A field robot's drive motor sits above its main shaft. Two equal gears, with an idler between them, bring the torque down at 1:1. Design the equal gear; two are needed a year.

Distances run along the shaft from the gear's rear face.
- Shafts: 12 mm. One has a shoulder at 0, the other is plain.
- Key: 4 mm wide and 14 long, centred at 10, standing 1.5 mm out of the shaft.
- Idler: module 1.5, 24 teeth, 20 degrees, teeth from 8 to 20. Its axis is 33 mm from each shaft.
- A wall stands at 22. The case leaves 24 mm of radius to the sides, but only 17.5 below the lower shaft.
- A 6 mm port in the case gives a hexagon key access at 4.
- Torque 3.1 N m rated, and 12 N m peak for a second at a time, at up to 637 rpm, in grease.

The idler and its distance fix the tooth count: 2 × 33 / 1.5 − 24 = 20 teeth. Their tips lie at 16.5 mm, 1 mm clear of the case's floor. At 12 N m the tooth force is 12 / 0.015 = 800 N. Over a 12 mm face that bends the root by 800 / (12 × 1.5 × 0.32) = about 140 MPa, which tempered 42CrMo4 bears.

The flanks decide on hardening. Their pressure is 190 × 2.5 × √(force / (12 × 30) × 44 / 24): about 490 MPa at the rated 207 N, and 960 at the peak. Tempered 42CrMo4 bears about 700 MPa without end, and some 1100 for 100,000 turns, which is over two hours of peaks at full speed. So it needs no further hardening.

The gear is turned, hobbed and broached. The keyway reaches 7.8 mm from the axis and the tooth roots lie at 13.1, so over 5 mm of steel remains between them.

One shaft has no shoulder, so the gear must hold its own place. A plain hub, 24 mm across, extends 8 mm behind the teeth and takes an M4 set screw at 4 mm, in line with the port. Its 6 mm wall hides a 6 mm screw completely. The gear ends at 21 mm, 1 mm short of the wall. Blackening protects it until it is greased.

CAD program (build123d, mm):

```python
"""Transfer gear."""

import math
from build123d import *

X, Y, Z = Vector(1, 0, 0), Vector(0, 1, 0), Vector(0, 0, 1)
BOTH = (1, -1)
KEY = 4
KEYWAY_TOP = 7.8
MODULE = 1.5
GEAR_TEETH = 20
GEAR_FACE = (8, 20)
BACKLASH = 0.12
GEAR_SET_SCREW = 4
GEAR_PROFILE = [(6, 0, 0.3), (12, 0, 0.5), (12, 8), (16.5, 8), (16.5, 20), (8.5, 20), (8.5, 21), (6, 21, 0.3)]


def at(point=(0, 0, 0), way=Z, x=None):
    """A place whose z axis is way."""
    way = Vector(way).normalized()
    x = Vector(x) if x is not None else Y if abs(way.X) > 0.9 else X
    return Plane(Vector(point), x - way * x.dot(way), way).location


def on_y(y, points, way=1):
    return [at((x, y, z), Y * way) for x, z in points]


def outline(corners, plane=Plane.XY, chamfered=False):
    """A face through the corners; a third number rounds that corner, or chamfers it."""
    points, runs = [Vector(c[0], c[1]) for c in corners], []
    for k, (corner, p) in enumerate(zip(corners, points)):
        size = corner[2] if len(corner) > 2 else 0
        a, b = (points[k - 1] - p).normalized(), (points[(k + 1) % len(points)] - p).normalized()
        half = math.radians(a.get_angle(b)) / 2
        if not size:
            runs.append([p])
        elif chamfered:
            runs.append([p + a * size, p + b * size])
        else:
            back = size / math.tan(half)
            runs.append([p + a * back, p + (a + b).normalized() * (size / math.sin(half) - size), p + b * back])
    edges = []
    for run, following in zip(runs, runs[1:] + runs[:1]):
        if len(run) > 1:
            edges.append(Edge.make_line(*run) if len(run) == 2 else Edge.make_three_point_arc(*run))
        if (following[0] - run[-1]).length > 1e-6:
            edges.append(Edge.make_line(run[-1], following[0]))
    face = Face(Wire(edges))
    return plane.location * (face if face.normal_at().Z > 0 else -face)


def section(profile):
    return outline(profile, Plane.XZ, chamfered=True)


def oblong(x0, x1, y0, y1, radius=0):
    return [(x0, y0, radius), (x1, y0, radius), (x1, y1, radius), (x0, y1, radius)]


def hole(d, depth, spots):
    """Holes that go in at the spots."""
    with Locations(*spots):
        Cylinder(d / 2, depth, align=(Align.CENTER, Align.CENTER, Align.MAX), mode=Mode.SUBTRACT)


def block(x0, x1, y0, y1, z0, z1, radius=0, mode=Mode.ADD):
    extrude(outline(oblong(x0, x1, y0, y1, radius), Plane.XY.offset(z0)), z1 - z0, mode=mode)


def tooth_gap(teeth, backlash):
    """The gap between two involute teeth of 20 degrees, centred on +x."""
    pitch = MODULE * teeth / 2
    base, root, tip = pitch * math.cos(math.radians(20)), pitch - 1.25 * MODULE, pitch + 1.1 * MODULE
    involute = lambda r: math.tan(math.acos(base / r)) - math.acos(base / r)

    def flank(r, side):
        angle = (math.pi * MODULE / 2 + backlash) / (2 * pitch) + involute(max(r, base)) - involute(pitch)
        return Vector(r * math.cos(angle), side * r * math.sin(angle))

    low = max(base, root + 0.3)
    edges = [Edge.make_line(flank(root, 1), flank(root, -1)), Edge.make_three_point_arc(flank(tip, 1), (tip + 0.3, 0), flank(tip, -1))]
    for side in BOTH:
        edges += [Edge.make_line(flank(root, side), flank(low, side)), Edge.make_three_point_arc(flank(low, side), flank(pitch, side), flank(tip, side))]
    return Wire(edges)


def spur_teeth(teeth):
    gap = Solid.extrude(Face(tooth_gap(teeth, BACKLASH)), Z * (GEAR_FACE[1] - GEAR_FACE[0]))
    add([Pos(0, 0, GEAR_FACE[0]) * Rot(0, 0, 360 * (k + 0.5) / teeth) * gap for k in range(teeth)], mode=Mode.SUBTRACT)


def flank(side, y, thickness, x=0, z=0):
    """Not used for this gear; its tooth flanks come from the function of the same name in tooth_gap."""
    return at((x, y + thickness if side > 0 else -y, z), -Y)


with BuildPart() as gear:
    revolve(section(GEAR_PROFILE))
    spur_teeth(GEAR_TEETH)
    block(0, KEYWAY_TOP, -KEY / 2, KEY / 2, 0, 22, mode=Mode.SUBTRACT)
    hole(4, 12, on_y(12, [(0, GEAR_SET_SCREW)]))

result = gear.part
```
